One arm of a centre-break disconnector is a copper tube that ends in an upright, replaceable contact. This part joins the two for good electrical contact.

Datum: the tube's end and axis.
- Tube: 40 mm outside, 32 mm inside.
- Contact: a Ø40 copper round, 54 mm high, its axis 49 mm beyond the tube's end. A notch in its back, 44.2 mm high, has its flat floor 15 mm behind that axis. An M10 x 35 screw passes through from the front and reaches 14.8 mm beyond the floor.
- The contact must not twist on its seat, and comes off by that one screw.
- As the arms part, the tips of the opposite contact fingers pass about 20.5 mm to the side of the axis, some 31 mm beyond the tube's end. They span 45 mm in height.
- 630 A continuous, 20 kA for 4 s, 50 kA peak.
- Outdoors, −40 to +40 °C.
- 900 a year.

Everything the arm carries passes through this block, so it is solid copper, milled from bar. At 900 a year a casting die would be hard to justify, and cast copper conducts less well.

A spigot 15 mm long enters the tube with 0.15 mm of play, a gap that silver brazing fills. The tube's end also meets the block's shoulder.

In front, the block is 44 mm high and fits the contact's 44.2 mm notch. That keys the contact against twisting, so one M10 screw is enough. The thread is 18 mm deep for 14.8 mm of screw.

Seen from above, the block narrows from 40 to 28 mm. If it stayed 40 wide, the passing finger tips would clear it by less than 1 mm; the taper gives about 6. Even at the narrow end some 1,100 mm² remain round the thread, or 0.6 A/mm².

The long edges are rounded to 6 mm, and each flank has a shallow groove. Silver goes on after brazing, for the joint with the contact.

The part in OpenSCAD (millimetres):

```openscad
// Contact holder.

$fn = 96;
eps = 0.01;

TAP_D = 10;
CORE = 8.5;  // tap drill
PITCH = 1.5;
ARM_D = 40;
ARM_WALL = 4;
SPIGOT_D = ARM_D - 2 * ARM_WALL - 0.15;  // brazed into the arm
SPIGOT_L = 15;
MALE_ARM_END = 280;
MALE_CENTRE = 329;
MALE_FLAT = 15;
HOLDER_H = 44;
HOLDER_WAIST = 28;
HOLDER_EDGE = 6;
HOLDER_GROOVE = [3, 2];  // width, depth
HOLDER_TAP = 18;
HOLDER_L = MALE_CENTRE - MALE_FLAT - MALE_ARM_END;
HOLDER_SLANT = atan((ARM_D - HOLDER_WAIST) / 2 / HOLDER_L);

function tap_drill_depth(depth) = depth + 3 * PITCH;

// What a tap and its drill take away under z = 0.
module blind_thread(d, depth) {
    translate([0, 0, -tap_drill_depth(depth)])
        cylinder(d = CORE, h = tap_drill_depth(depth));
    translate([0, 0, -depth])
        cylinder(d = d, h = depth + eps);
}

module arm_spigot() {
    translate([-SPIGOT_L, 0, 0])
        rotate([0, 90, 0])
            cylinder(d = SPIGOT_D, h = SPIGOT_L + eps);
}

// Children on both slanted sides, with x along the side; inset is measured along y.
module on_sides(inset = 0) {
    for (side = [0, 1])
        mirror([0, side, 0])
            translate([0, ARM_D / 2 - inset, 0])
                rotate([0, 0, -HOLDER_SLANT])
                    children();
}

// Waisted, to clear the fingers' tips as the arms part.
module holder_body() {
    intersection() {
        hull()
            on_sides()
                for (z = [-1, 1])
                    translate([-HOLDER_EDGE, -HOLDER_EDGE, z * (HOLDER_H / 2 - HOLDER_EDGE)])
                        rotate([0, 90, 0])
                            cylinder(r = HOLDER_EDGE, h = HOLDER_L + 3 * HOLDER_EDGE);
        translate([0, -ARM_D, -HOLDER_H])
            cube([HOLDER_L, 2 * ARM_D, 2 * HOLDER_H]);
    }
}

module side_grooves() {
    on_sides(HOLDER_GROOVE[1])
        translate([-HOLDER_EDGE, 0, -HOLDER_GROOVE[0] / 2])
            cube([HOLDER_L + 2 * HOLDER_EDGE, HOLDER_GROOVE[1] + eps, HOLDER_GROOVE[0]]);
}

difference() {
    union() {
        difference() {
            holder_body();
            side_grooves();
        }
        arm_spigot();
    }
    translate([HOLDER_L, 0, 0])
        rotate([0, 90, 0])
            blind_thread(TAP_D, HOLDER_TAP);
}
```
